Design the pedestal under a SCARA robot's shoulder; 400 a year, indoors. Datum: floor z 0, shoulder axis x = y = 0, front −y.

- Floor: M8 bolts at x ±75, y ±75; 6 mm pins at x ±79, y −58.
- Shoulder flange, 178 mm: seat z 313, spigot 149.88 x 8 mm, sixteen M5 on a 164 mm circle from 6°, 4 mm dowel at 107°. It brings 270 N m.
- The motor unit with its cable bracket, 104 mm wide, enters from behind and hangs to z 66.
- Stop post: 18 mm shank, 22 mm deep, at y 101 from z 315, M4 set screw from behind at z 300. It takes 12 kN sideways at z 338, and needs 25 mm each side of its axis to bend.
- Hatch: 129 x 185 mm from z 27, seat y −55, M4 at x ±58.5, z 38/119/200.
- Rear panel: 138 x 284 mm from z 19, seat y 116, M4 at x ±62, z 28/140/218/294.
- Floor plate: 124 x 158 mm from y −56, M4 at x ±56, y −28/74.
- Range screws, with which the user narrows the arm's swing: four M10 from above, 101 mm from the shoulder axis, 29° and 48° to each side of the rear.
- Earth lead: M4 screw on the floor inside, at x 56, y 5.

The arm sweeps above z 337.

A tall hollow body with openings on four sides suits a sand casting round one core, whose prints form those openings. At 400 a year a pattern pays. A356 keeps it light; the foundry heat treats it to T6, since at 12 kN the stop's shank presses its socket with about 190 MPa. Walls are 9 mm with 1.2° of draft, and the mould parts down the middle.

The foot is 20 mm thick. Its underside is relieved by 2 mm, so it stands on four corner pads and not on its middle. The rear floor bolts would lie inside the body, so each flank has a pocket, about 37 mm wide and 90 mm high, for bolt and key.

The flange seat is milled at z 313 with a 150 mm bore. Behind it the block rises to z 330, 7 mm under the arm's sweep. A pit 52 mm wide and 15 mm deep there gives the post room to bend, with the 18 mm socket bored in its floor. A boss inside the block carries that socket.

Hatch and floor plate lie in milled recesses. Paint covers the rest, with seats and threads masked.

The model, in FreeCAD:

```python
"""Base."""

import math
import FreeCAD as App
import Part
from FreeCAD import Vector

UP, DOWN = Vector(0, 0, 1), Vector(0, 0, -1)
LEAD_IN = 0.5
DRAFT = 1.2  # degrees on the castings' walls
SLOPE = math.tan(math.radians(DRAFT))
PITCH = {3: 0.5, 4: 0.7, 5: 0.8, 6: 1, 8: 1.25, 10: 1.5}
CLEAR = {3: 3.4, 4: 4.5, 5: 5.5, 6: 6.6, 8: 9}
DOWEL_PRESS = 3.98


def ring(r, count, first=0):
    return [(r * math.cos(a), r * math.sin(a)) for a in (math.radians(first + k * 360 / count) for k in range(count))]


def both_sides(*points):
    """Each point and its mirror image across the Y axis."""
    return [(side * x, y) for x, y in points for side in (1, -1)]


def level(points, z):
    return [Vector(x, y, z) for x, y in points]


def drilled(places, way, d, depth):
    return [[Part.makeCylinder(d / 2, depth, place, way) for place in places]]


def tapped(places, way, d, depth, through=False):
    """The thread at its full diameter, and the deeper drill that goes before a blind one."""
    holes = drilled(places, way, d, depth)
    if not through:
        pilot = round((d - PITCH[d]) * 10 + 0.01) / 10
        holes += drilled(places, way, pilot, depth + 3 * PITCH[d])
    return holes


def reamed(places, way, d, depth, through=False):
    """The reamed hole, and the deeper drill that goes before a blind one."""
    holes = drilled(places, way, d, depth)
    if not through:
        holes += drilled(places, way, round(d) - 0.2, depth + 1)
    return holes


def flat(z):
    return lambda x, y: Vector(x, y, z)


def upright(y):
    return lambda x, z: Vector(x, y, z)


def sideways(x):
    return lambda y, z: Vector(x, y, z)


def outline(points, plane=flat(0)):
    """A polygon; a third number rounds that corner."""
    corners = [plane(p[0], p[1]) for p in points]
    path = []
    for k, here in enumerate(corners):
        r = points[k][2] if len(points[k]) > 2 else 0
        if not r:
            path.append((here, None, here))
            continue
        a = (corners[k - 1] - here).normalize()
        b = (corners[(k + 1) % len(corners)] - here).normalize()
        half = a.getAngle(b) / 2
        reach = r / math.tan(half)
        path.append((here + a * reach, here + (a + b).normalize() * (r / math.sin(half) - r), here + b * reach))
    edges = []
    for k, (start, mid, end) in enumerate(path):
        edges.append(Part.LineSegment(path[k - 1][2], start).toShape())
        if mid is not None:
            edges.append(Part.Arc(start, mid, end).toShape())
    return Part.Face(Part.Wire(edges))


def oblong(x0, x1, y0, y1, r=0, plane=flat(0)):
    return outline([(x0, y0, r), (x1, y0, r), (x1, y1, r), (x0, y1, r)], plane)


def spin(points, at=(0, 0, 0)):
    """Revolves corners (r, z) about an upright axis."""
    return outline(points, upright(0)).translated(Vector(*at)).revolve(Vector(*at), UP, 360)


def seat(at, d, depth):
    """A round seat with a lead-in, downwards."""
    r = d / 2
    return spin([(0, 0), (r + LEAD_IN, 0), (r, -LEAD_IN), (r, -depth), (0, -depth)], at)


BASE_R, BASE_BACK, BASE_TOP, BLOCK_TOP, BLOCK_FRONT, BASE_WALL = 89, 116, 313, 330, 25, 9
FOOT_FRONT, FOOT_T, FOOT_CORNER, FOOT_EDGE, FOOT_BLEND, FLOOR_BOLT = -92, 20, 10, 2.5, 5, 75
FOOT_RELIEF, RELIEF_HALF, RELIEF_FROM, RELIEF_TO = 2, 50, -50, 58  # the foot stands on four corner pads
FLANK, FLANK_TOP, COVE_R, CREST_R = 80, 110, 16, 6
POCKET_FRONT, POCKET_BACK, POCKET_X, POCKET_R, POCKET_LIP = 56, 93, 62, 10, 3
HATCH_HALF, HATCH_LOW, HATCH_HIGH, HATCH_CORNER, HATCH_GAP = 64.5, 27, 212, 5, 1
HATCH_SEAT = -55
HATCH_RIM = 13
HATCH_SCREWS = both_sides((58.5, 38), (58.5, 119), (58.5, 200))
BASE_BORE, BASE_ROOF, BASE_SILL, BAY, WINDOW_HALF = 150, 297, 14, -45, 50
REAR_HALF = 54
REAR_LOW = 34
REAR_HIGH = 288
PANEL_SCREWS = both_sides((62, 28), (62, 140), (62, 218), (62, 294))
SUMP_FRONT, SUMP_BACK, SUMP_LAP, SUMP_DEPTH = -44, 90, 12, 5  # opening in the foot
SUMP_SCREWS = both_sides((56, -28), (56, 74))
FLOOR_PINS = both_sides((79, -58))  # 6 H7, for the mounting plate's pins
STOP_R, STOP_PIT, STOP_PIT_HALF, STOP_PIT_BACK = 101, 15, 26, 112  # the stop's post stands in a pit, where it has room to bend
STOP_SHANK_D = 18
STOP_SHANK_L = 22
STOP_SCREW_Z = -15
STOP_FLOOR = BLOCK_TOP - STOP_PIT
RANGE_HOLES = [ring(STOP_R, 1, 90 + a)[0] for a in (-29, 29, -48, 48)]  # M10, for the user's screws that narrow the range
FLANGE_SCREWS, FLANGE_DOWEL = ring(82, 16, 6), ring(82, 1, 107)
BASE_EARTH = (56, 5)  # on the floor inside


def base_plan(r, back, corner=0, plane=flat(0)):
    """A rectangle with a half circle for its front."""
    box = outline([(-r, 0), (r, 0), (r, back, corner), (-r, back, corner)], plane)
    edges = [edge for edge in box.Edges if edge.CenterOfMass.y > 0.01]
    edges.append(Part.Arc(plane(-r, 0), plane(0, -r), plane(r, 0)).toShape())
    return Part.Face(Part.Wire(Part.sortEdges(edges)[0]))


def drawn_sideways(y0, y1, z0, z1, half):
    """A side rectangle (y, z) drawn out to both flanks with the pattern's draft."""
    d = half * SLOPE
    sections = [oblong(y0 + e, y1 - e, z0 + e, z1 - e, 0, sideways(x)) for x, e in ((-half, d), (0, 0), (half, d))]
    return Part.makeLoft([section.OuterWire for section in sections], True, True)


def middle(edge):
    return edge.valueAt(edge.getParameterByLength(edge.Length / 2))


def creases(part):
    """The edges at which two faces meet at an angle."""
    found = []
    for edge in part.Edges:
        if edge.Degenerated:
            continue
        point = middle(edge)
        normals = [face.normalAt(*face.Surface.parameter(point)) for face in part.ancestorsOfType(edge, Part.Face)]
        if math.degrees(normals[0].getAngle(normals[-1])) > 2:
            found.append(edge)
    return found


def base_skin():
    """The pedestal's outside as cast; it parts down its middle."""
    skin = base_plan(BASE_R, BASE_BACK + 10, plane=flat(10)).extrude(Vector(0, 0, BLOCK_TOP))
    low, r = FOOT_T - 0.5, BASE_R + FOOT_BLEND
    blend = spin([(BASE_R - 5, 10), (r + 1, 10), (r + 1, low), (BASE_R, low, FOOT_BLEND), (BASE_R, low + 8), (BASE_R - 5, low + 8)])
    blend = blend.common(oblong(-FLANK - 5, FLANK + 5, FOOT_FRONT + 0.5, -10).extrude(Vector(0, 0, 40)))
    skin = skin.fuse(blend).removeSplitter()

    for side in (1, -1):
        relief = [
            (FLANK, FOOT_T - 0.6, FOOT_BLEND), (BASE_R, FOOT_T - 0.6, FOOT_EDGE), (BASE_R, FOOT_T / 2), (BASE_R + 9, FOOT_T / 2),
            (BASE_R + 9, FLANK_TOP + 9), (BASE_R, FLANK_TOP + 9), (BASE_R, FLANK_TOP - 1, CREST_R), (FLANK, FLANK_TOP - 8, COVE_R),
        ]
        relief = outline([(side * p[0], *p[1:]) for p in relief], upright(FLOOR_BOLT))
        skin = skin.cut(relief.extrude(Vector(0, -200, 0))).removeSplitter()
        notch = oblong(side * FLANK, side * (BASE_R + 9), POCKET_FRONT - POCKET_LIP - 0.5, FLOOR_BOLT)
        skin = skin.cut(notch.extrude(Vector(0, 0, FLANK_TOP / 2))).removeSplitter()

        d = (BASE_R + 1 - POCKET_X) * math.tan(math.radians(2))
        mouth = oblong(POCKET_FRONT, POCKET_BACK, 0, FLANK_TOP + 2, POCKET_R, sideways(side * (BASE_R + 1)))
        floor = oblong(POCKET_FRONT + d, POCKET_BACK - d, d, FLANK_TOP + 2 - d, POCKET_R - d, sideways(side * POCKET_X))
        niche = Part.makeLoft([mouth.OuterWire, floor.OuterWire], True, True)
        niche = niche.makeFillet(7, [edge for edge in niche.Edges if abs(abs(edge.CenterOfMass.x) - POCKET_X) < 0.01])
        skin = skin.cut(niche).removeSplitter()

    lip = [edge for edge in creases(skin) if POCKET_FRONT < middle(edge).y < POCKET_BACK and 11 < middle(edge).z < FLANK_TOP + 3]
    skin = skin.makeFillet(POCKET_LIP, lip)

    top = FOOT_T + FLOOR_BOLT * SLOPE
    front = FOOT_FRONT - 1
    plan = [(0, front), (BASE_R, front + BASE_R * SLOPE, FOOT_CORNER), (BASE_R, 128), (-BASE_R, 128), (-BASE_R, front + BASE_R * SLOPE, FOOT_CORNER)]
    foot = drawn_sideways(-100, 130, -10, top, BASE_R + 5)
    foot = foot.common(outline(plan, flat(-9)).extrude(Vector(0, 0, 40)))
    rim = []
    for edge in foot.Edges:
        c = middle(edge)
        if FOOT_T - 1 < c.z < top + 1 and abs(c.x) > 1 and c.y < 120:
            rim.append(edge)
    foot = foot.makeFillet(FOOT_EDGE, rim)
    return skin.fuse(foot).removeSplitter()


def base_core():
    """The room in the pedestal."""
    r, flank, back = BASE_R - BASE_WALL, FLANK - BASE_WALL, BASE_BACK - BASE_WALL
    core = base_plan(r, back, 8, flat(BASE_SILL)).extrude(Vector(0, 0, BASE_ROOF - BASE_SILL))
    core = core.makeFillet(3, max(core.Faces, key=lambda face: face.CenterOfMass.z).Edges)
    core = core.fuse(oblong(-r, r, 38, back, 8, flat(BASE_ROOF - 10)).extrude(Vector(0, 0, 50))).removeSplitter()
    roof = spin([
        (0, 0), (160, 0), (160, BLOCK_TOP - BASE_WALL), (STOP_R + 10, BLOCK_TOP - BASE_WALL, 4),
        (STOP_R + 8, BASE_ROOF + 5, 4), (BASE_R + 9, BASE_ROOF + 5, 4), (BASE_R + 3, BASE_ROOF, 4), (0, BASE_ROOF),
    ])
    core = core.common(roof).removeSplitter()

    for side in (1, -1):
        wall = [(flank, 0), (100, 0), (100, FLANK_TOP + 33), (flank, FLANK_TOP - 4, 20)]
        wall = outline([(side * p[0], *p[1:]) for p in wall], upright(-150))
        core = core.cut(wall.extrude(Vector(0, 300, 0))).removeSplitter()
        housing = oblong(side * REAR_HALF, side * 110, POCKET_FRONT - BASE_WALL, 150).extrude(Vector(0, 0, FLANK_TOP + 2 + BASE_WALL))
        core = core.cut(housing.makeFillet(10, housing.Edges)).removeSplitter()

    bay = oblong(-120, BAY, 0, HATCH_HIGH + BASE_WALL, 10, sideways(-100))
    core = core.cut(bay.extrude(Vector(200, 0, 0))).removeSplitter()
    stop_boss = oblong(-STOP_PIT_HALF - 3, STOP_PIT_HALF + 3, STOP_R - STOP_SHANK_D, 130, plane=flat(REAR_HIGH))
    stop_boss = stop_boss.extrude(Vector(0, 0, BLOCK_TOP - REAR_HIGH))
    core = core.cut(stop_boss.makeFillet(6, stop_boss.Edges)).removeSplitter()
    return core.makeFillet(3, [edge for edge in creases(core) if edge.BoundBox.ZMin < BASE_SILL + 1])


def base_openings():
    """The prints that form the openings in the floor, the back and the front."""
    return [
        drawn_sideways(SUMP_FRONT, SUMP_BACK, -35, BASE_SILL + 10, WINDOW_HALF),
        drawn_sideways(BASE_BACK - BASE_WALL - 15, BASE_BACK + 40, REAR_LOW, REAR_HIGH, REAR_HALF - 0.5),
        drawn_sideways(-80, BAY + 10, HATCH_LOW + HATCH_RIM, HATCH_HIGH - HATCH_RIM, WINDOW_HALF - 0.5),
    ]


def hatch_outline(gap=0):
    return oblong(-HATCH_HALF - gap, HATCH_HALF + gap, HATCH_LOW - gap, HATCH_HIGH + gap, HATCH_CORNER + gap, upright(HATCH_SEAT))


def sump_outline(gap=0):
    return oblong(-WINDOW_HALF - SUMP_LAP - gap, WINDOW_HALF + SUMP_LAP + gap, SUMP_FRONT - SUMP_LAP - gap, SUMP_BACK + SUMP_LAP + gap, 10 + gap)


def flange_clearing():
    r, out = BASE_R + 1, BASE_R + 14
    x = math.sqrt(r**2 - BLOCK_FRONT**2)
    arc = Part.Arc(Vector(x, BLOCK_FRONT, BASE_TOP), Vector(0, r, BASE_TOP), Vector(-x, BLOCK_FRONT, BASE_TOP)).toShape()
    corners = [(-x, BLOCK_FRONT), (-out, BLOCK_FRONT), (-out, -out), (out, -out), (out, BLOCK_FRONT), (x, BLOCK_FRONT)]
    return Part.Face(Part.Wire([arc, *Part.makePolygon(level(corners, BASE_TOP)).Edges]))


def stop_pit():
    return oblong(-STOP_PIT_HALF, STOP_PIT_HALF, BASE_R - 12, STOP_PIT_BACK, 6.5, flat(STOP_FLOOR))


def foot_relief():
    a, b = RELIEF_HALF, 100
    return outline([
        (-a, -100), (a, -100), (a, RELIEF_FROM), (b, RELIEF_FROM), (b, RELIEF_TO), (a, RELIEF_TO),
        (a, 130), (-a, 130), (-a, RELIEF_TO), (-b, RELIEF_TO), (-b, RELIEF_FROM), (-a, RELIEF_FROM),
    ])


BASE_SEAT = seat((0, 0, BASE_TOP), BASE_BORE, BASE_TOP - BASE_ROOF)  # shoulder flange
STOP_SEAT = seat((0, STOP_R, STOP_FLOOR), STOP_SHANK_D, STOP_SHANK_L)  # shoulder stop
BASE_HOLES = [
    # floor bolts, M8 on a 150 square
    drilled(level(both_sides((FLOOR_BOLT, FLOOR_BOLT), (FLOOR_BOLT, -FLOOR_BOLT)), 0), UP, CLEAR[8], FOOT_T + 2),
    # floor pins
    reamed(level(FLOOR_PINS, 0), UP, 6, FOOT_T + 2, True),
    # sump plate screws
    tapped(level(SUMP_SCREWS, SUMP_DEPTH), UP, 4, 11),
    # earth screw
    tapped(level([BASE_EARTH], SUMP_DEPTH), UP, 4, BASE_SILL - SUMP_DEPTH, True),
    # flange screws
    tapped(level(FLANGE_SCREWS, BASE_TOP), DOWN, 5, 12),
    # flange dowel
    reamed(level(FLANGE_DOWEL, BASE_TOP), DOWN, DOWEL_PRESS, 7),
    # range screws
    tapped(level(RANGE_HOLES, BLOCK_TOP), DOWN, 10, 20.5),
    # the stop's set screw
    tapped([Vector(0, BASE_BACK, STOP_FLOOR + STOP_SCREW_Z)], Vector(0, -1, 0), 4, BASE_BACK - STOP_R - STOP_SHANK_D / 2 + 0.5, True),
    # hatch screws
    tapped([Vector(x, HATCH_SEAT, z) for x, z in HATCH_SCREWS], Vector(0, 1, 0), 4, BAY - HATCH_SEAT, True),
    # rear panel screws
    tapped([Vector(x, BASE_BACK, z) for x, z in PANEL_SCREWS], Vector(0, -1, 0), 4, 11),
]

base = base_skin().cut(base_core())
for opening in base_openings():
    base = base.cut(opening)
base = base.common(oblong(-100, 100, -100, BASE_BACK).extrude(Vector(0, 0, BLOCK_TOP)))
base = base.cut(flange_clearing().extrude(Vector(0, 0, 30)))
base = base.cut(stop_pit().extrude(Vector(0, 0, STOP_PIT)))
base = base.cut(BASE_SEAT).cut(STOP_SEAT)
base = base.cut(hatch_outline(HATCH_GAP).extrude(Vector(0, -50, 0)))
base = base.cut(sump_outline(0.5).extrude(Vector(0, 0, SUMP_DEPTH)))
base = base.cut(foot_relief().extrude(Vector(0, 0, FOOT_RELIEF)))
for holes in BASE_HOLES:
    for cylinders in holes:
        base = base.cut(cylinders)

result = base.removeSplitter()
Part.show(result)
```
